In a drone's peristaltic pump three rollers squeeze a soft tube, 11.2 mm outside and 6.4 mm inside, against a track whose radius grows with its draft from 22 mm at the floor to 22.25 mm at the mouth, and is 22.125 mm at the tube's middle; with four pumps that makes 60,000 rollers a year. Measured from the pump's axis, each roller's axis lies at 12.1 mm, on a fixed 4 mm pin between cheeks 17 mm apart, and it runs on two ball bearings, 4 × 9 × 4 mm. The tube's two walls must be pressed by about a fifth to seal, the pump turns at 670 rpm, and a stalled motor pushes each roller with 22 N.

Sealing sets the diameter. Two tube walls measure 4.8 mm together, and a 12.25 mm roller leaves 22.125 − 12.1 − 6.125 = 3.9 mm, a squeeze of 19 percent. A plain 12 mm roller would leave 4.025 mm and press 16 percent, which falls short of a fifth. A roller 0.5 mm smaller than drawn would leave 4.15 mm and press only 14 percent.

The roller is 16.6 mm long, 0.2 mm short of each cheek. The tube's bore flattens to about 10 mm, well within the 15.6 mm of straight face. The ends have 0.5 mm chamfers so that they don't cut the tube.

Acetal is smooth, takes up little water and turns cleanly. Turning from rod keeps the outside and both bearing seats round and in line; a moulding would need draft and could shrink out of round. Each seat is 4 mm deep and bored 0.06 mm under the bearing, for a press fit without glue. Between them the bore narrows to 7.5 mm, which gives each bearing a shoulder. The wall over the bearings is 1.65 mm.

The model, in build123d:

```python
"""Pump roller, about its own axis, with one end at z = 0."""

import math
from build123d import *

EDGE = 0.5
ROLLER_D = 12.25  # presses the tube's two walls by 19% at the middle of the drafted track
CHEEK_GAP = 17
ROLLER_L = CHEEK_GAP - 0.4
ROLLER_BEARING_D, ROLLER_BEARING_W, ROLLER_WAIST, ROLLER_PRESS = 9, 4, 7.5, 0.06  # 684


def outline(points, plane=Plane.XY, r=0):
    with BuildSketch(plane) as sketch:
        Polygon(*points, align=None)
        if r:
            fillet(sketch.vertices(), r)
    return sketch.sketch


def turned(profile, mode=Mode.ADD):
    """Revolves an outline of radii and heights about z."""
    revolve(outline(profile, Plane.XZ), Axis.Z, mode=mode)


def roller_seat(mouth, floor):
    r = (ROLLER_BEARING_D - ROLLER_PRESS) / 2
    return [(r + 0.3, mouth), (r, mouth + math.copysign(0.3, floor - mouth)), (r, floor), (ROLLER_WAIST / 2, floor)]


ROLLER_SEATS = roller_seat(0, ROLLER_BEARING_W), roller_seat(ROLLER_L, ROLLER_L - ROLLER_BEARING_W)

r = ROLLER_D / 2
with BuildPart() as roller:
    turned([(r - EDGE, ROLLER_L), (r, ROLLER_L - EDGE), (r, EDGE), (r - EDGE, 0), *ROLLER_SEATS[0], *reversed(ROLLER_SEATS[1])])

result = roller.part
```
